This plate closes the back of a lifter's welded body once the vacuum tank is inside. Measure x from the middle of the lifting lug and z from the lower edge of the front wall opposite.

- The body runs from x -237 to 203. Its rear flange, 3.04 thick, ends at z 144, and the joint must finish flush.
- Two cross tubes of 17.2 mm pass through at x ±122, z 30.
- An M5 guard bolt sits at x -224, z 125.
- A drain socket with an 18 mm spigot sits at x 50, z 44.
- The tank is open at the back from x -2 to 95, from z 34 upward. This plate and its butt joint close it airtight, against 0.8 bar.
- A lifting lug is welded on at x 0.

With an upright slab, a cheek that reaches up to z 18 bears on the outside near x 0 with 3.2 kN. The inside bend at its foot, R5, ends at z 1.8. A 3.04 mm bulkhead stands behind, from x -2 to 1. The body works outdoors in slurry and gets a wet surface treatment after welding, hung from this side. We make 150 a year.

The butt joint decides the thickness: the same 3.04 mm S235 as the flange, so both faces line up and the bead can be ground flush. The plate is flat, 440 x 144, and comes off the laser ready but for one chamfer. Over the tank, 91 mm between its walls, 0.8 bar bends it to 0.5 x 0.08 x 91² / 3.04² = 36 MPa.

It isn't asked to carry the cheek in bending. It reaches right down to z 0 and lies on the bulkhead's edge, which takes the 3.2 kN in compression. A sharp lower edge, though, would meet the cheek's bend 0.3 mm before the flat does, so the load would start on that edge and dent it. The outer lower edge therefore has a chamfer 2 mm high and 0.5 mm deep, which clears the bend. The cheek has 16 mm of flat to bear on: 3,200 / (16 x 3.04) = 66 MPa.

The holes for tubes and drain spigot are 17.4 and 18.2 mm, which leaves 0.1 mm all round for location before welding. The guard bolt gets 5.5 mm. The lower corners are rounded to R5. A 6 mm hole at x -215, z 23 takes the hook in the zinc bath.

The model, in FreeCAD:

```python
"""Rear wall. Drawn flat, with its outside on z = 0. Its y is the brief's z plus 46: the lower edge lies at y = 46."""

import FreeCAD as App
import Part
from FreeCAD import Vector

SHEET = 3.04
SLIP = 0.1  # play of a boss, tube or tab in its hole; the weld beads that close it are left out
M5_CLEAR = 5.5
LEFT = -237
RIGHT = 203
BOTTOM = 46
SEAM_Z = 190  # the brake can't close so deep a U: below this the rear wall is a plate, butt-welded and ground flush
WALL_CORNER, HANG_HOLE = 5, (-215, 69, 6)  # the rear wall hangs by this hole in the zinc bath: x, y, diameter
EDGE_H, EDGE_DEPTH = 2, 0.5  # chamfer of the outer lower edge: it clears the bend at the cheek's foot
PIN_X = 122
PIN_Z = 76
BUSH_D = 17.2
BOSS_SPIGOT = 18
DRAIN_X = 50
DRAIN_Z = 90
SHELF_SCREWS = ((-204, 218), (-96, 218))
GUARD_BOLTS = ((-224, 171), (-224, 212))  # the upper one lies above this plate
COVER_BOLT = (195, 237)


def hole(x, y, radius):
    return Part.makeCylinder(radius, SHEET, Vector(x, y, 0))


def wall_holes():
    """The holes that the front and rear walls share; those above y = 190 lie in the flange and miss this plate."""
    holes = [hole(x, PIN_Z, BUSH_D / 2 + SLIP) for x in (-PIN_X, PIN_X)]
    holes += [hole(x, y, M5_CLEAR / 2) for x, y in (*SHELF_SCREWS, GUARD_BOLTS[0], COVER_BOLT)]
    holes.append(hole(*GUARD_BOLTS[1], 2.5))
    return holes


wall = Part.makeBox(RIGHT - LEFT, SEAM_Z - BOTTOM, SHEET, Vector(LEFT, BOTTOM, 0))
corners = [
    e for e in wall.Edges
    if e.BoundBox.ZLength > SHEET / 2 and abs(e.CenterOfMass.y - BOTTOM) < 0.01
]
wall = wall.makeFillet(WALL_CORNER, corners)

# a wedge, because makeChamfer() would run on round the corners and up the ends
wedge = Part.Face(Part.makePolygon([
    Vector(LEFT, BOTTOM - EDGE_H, 0),
    Vector(LEFT, BOTTOM + EDGE_H, 0),
    Vector(LEFT, BOTTOM - EDGE_H, 2 * EDGE_DEPTH),
    Vector(LEFT, BOTTOM - EDGE_H, 0),
])).extrude(Vector(RIGHT - LEFT, 0, 0))
wall = wall.cut(wedge)

for tool in wall_holes():
    wall = wall.cut(tool)
wall = wall.cut(hole(HANG_HOLE[0], HANG_HOLE[1], HANG_HOLE[2] / 2))
wall = wall.cut(hole(DRAIN_X, DRAIN_Z, BOSS_SPIGOT / 2 + SLIP))

result = wall
Part.show(result)
```
